A soft model throat must follow a mannequin's head along its neck without lifting off. The carriage for it runs 72 mm on a rail of nylon with 30% glass fibre, 28 mm wide and 3 mm thick, whose supporting web is 13.4 mm wide. The throat lies on the carriage: a gullet 26.8 mm wide, and above it a 23 mm windpipe whose front stands up to 55.7 mm above the seat. A rubber stud, 5 mm thick with a 9 mm head and 3.3 mm of neck, locates it, and a groove along the rail's top, 9.6 mm wide and 3.8 mm deep, clears the head; the windpipe is free of its cartilage from 4 mm chestward of the stud. A laryngoscope may lift with 150 N, and trainees press the throat down to shut the gullet. It runs unlubricated and gets wet; 2,000 a year.

The piece must slide dry on glass-filled nylon and hold the throat down, so it is moulded in acetal. The glass wears acetal faster than plain nylon would, but the piece slides only as the head tilts. Two runners, 35 mm long, hook under the rail with 0.2 mm of play. The 15 mm gap between the hooks passes the web.

The lift is taken by a stirrup, not by the rubber stud. It starts 7 mm chestward of the stud, clear of the cartilage, and is 28.4 mm wide and 55.8 mm high inside, just over the windpipe. Each leg is 2.8 × 8 mm, so 150 N pulls it with 75 / 22.4 = 3.3 MPa. The crown is worse off, for it bends: in a frame fixed at the floor, with the load spread over the windpipe's 23 mm, it takes about 380 N mm, and 380 / (8 × 2.8² / 6) = 36 MPa. Acetal yields at about 65, so it holds. Gussets brace the legs against the runners.

The flat floor, 2.8 mm thick, is the face that the gullet is pressed shut on. Its 5.5 mm hole takes the stud, which only carries the slider along. Walls are 2.8 mm where the mould parts, at the runners' chest end, and everything draws along the runners with 0.55° of draft. Over their 35 mm this thins floor and runners to 2.1 mm at the crown end, and opens the play there to 0.5 mm. The hole is drilled afterwards in a jig.

The part in CadQuery (millimetres):

```python
"""Throat slider. Two runners hook under the rail. The stirrup closes round gullet and windpipe behind the cartilage, so that cricoid pressure still shuts the gullet on the floor"""

import math
import cadquery as cq

RAIL_HALF = 14
RAIL_T = 3
RAIL_PLAY = 0.2
SLIDER_T, SLIDER_ENDS, SLIDER_HOLE, HOOK_IN, STIRRUP_L, STIRRUP_H = 2.8, (-28, 7), 5.5, 7.5, 8, 55.8  # the runners' ends lie so far from the stud
DRAFT = 0.55


def across(y):
    """The plane at y, drawn in (x, z); it looks toward the crown."""
    return cq.Workplane("XZ", origin=(0, y, 0))


RAIL_TOP = -SLIDER_T - RAIL_PLAY

(first, last), inner = SLIDER_ENDS, RAIL_HALF + RAIL_PLAY
outer, hook = inner + SLIDER_T, RAIL_TOP - RAIL_T - RAIL_PLAY


def runners(y, inset):
    """The outline of plate and runners at y, drawn in by the inset."""
    side, foot, r = outer - inset, hook - SLIDER_T + inset, 1.5 - inset
    return (
        across(y)
        .moveTo(-side, -inset)
        .lineTo(side, -inset)
        .lineTo(side, foot + r)
        .tangentArcPoint((side - r, foot), relative=False)
        .lineTo(HOOK_IN + inset, foot)
        .lineTo(HOOK_IN + inset, hook - inset)
        .lineTo(inner + inset, hook - inset)
        .lineTo(inner + inset, -SLIDER_T + inset)
        .lineTo(-inner - inset, -SLIDER_T + inset)
        .lineTo(-inner - inset, hook - inset)
        .lineTo(-HOOK_IN - inset, hook - inset)
        .lineTo(-HOOK_IN - inset, foot)
        .lineTo(-side + r, foot)
        .tangentArcPoint((-side, foot + r), relative=False)
        .close()
        .val()
    )


def arch(y, half, foot, top):
    """An upright outline at y with a round head, flat for 1 each side of the middle."""
    r = half - 1
    return (
        across(y)
        .moveTo(-half, foot)
        .lineTo(half, foot)
        .lineTo(half, top - r)
        .tangentArcPoint((1, top), relative=False)
        .lineTo(-1, top)
        .tangentArcPoint((-half, top - r), relative=False)
        .close()
        .val()
    )


def loft(*wires):
    return cq.Workplane(obj=cq.Solid.makeLoft(list(wires), True))


slope = math.tan(math.radians(DRAFT))
slider = loft(runners(last, 0), runners(first, (last - first) * slope))

# stirrup
d = STIRRUP_L * slope
stirrup = loft(
    arch(last, outer, -SLIDER_T, STIRRUP_H + SLIDER_T),
    arch(last + STIRRUP_L, outer - d, -SLIDER_T + d, STIRRUP_H + SLIDER_T - d),
).cut(
    loft(
        arch(last, inner, 0, STIRRUP_H),
        arch(last + STIRRUP_L, inner + d, -d, STIRRUP_H + d),
    )
)

# gussets
wedge = cq.Workplane("YZ").polyline([(last, -1), (last, 16), (last - 14, -1)]).close().extrude(20)
gusset = (
    across(last)
    .polyline([(inner, -1), (outer, -1), (outer, 20), (inner, 20)])
    .close()
    .extrude(16, taper=DRAFT)
    .intersect(wedge)
)

stud_hole = cq.Workplane("XY", origin=(0, 0, 1)).circle(SLIDER_HOLE / 2).extrude(-(SLIDER_T + 2))

result = (
    slider.union(stirrup)
    .union(gusset)
    .union(gusset.mirror("YZ"))
    .cut(stud_hole)
)
```
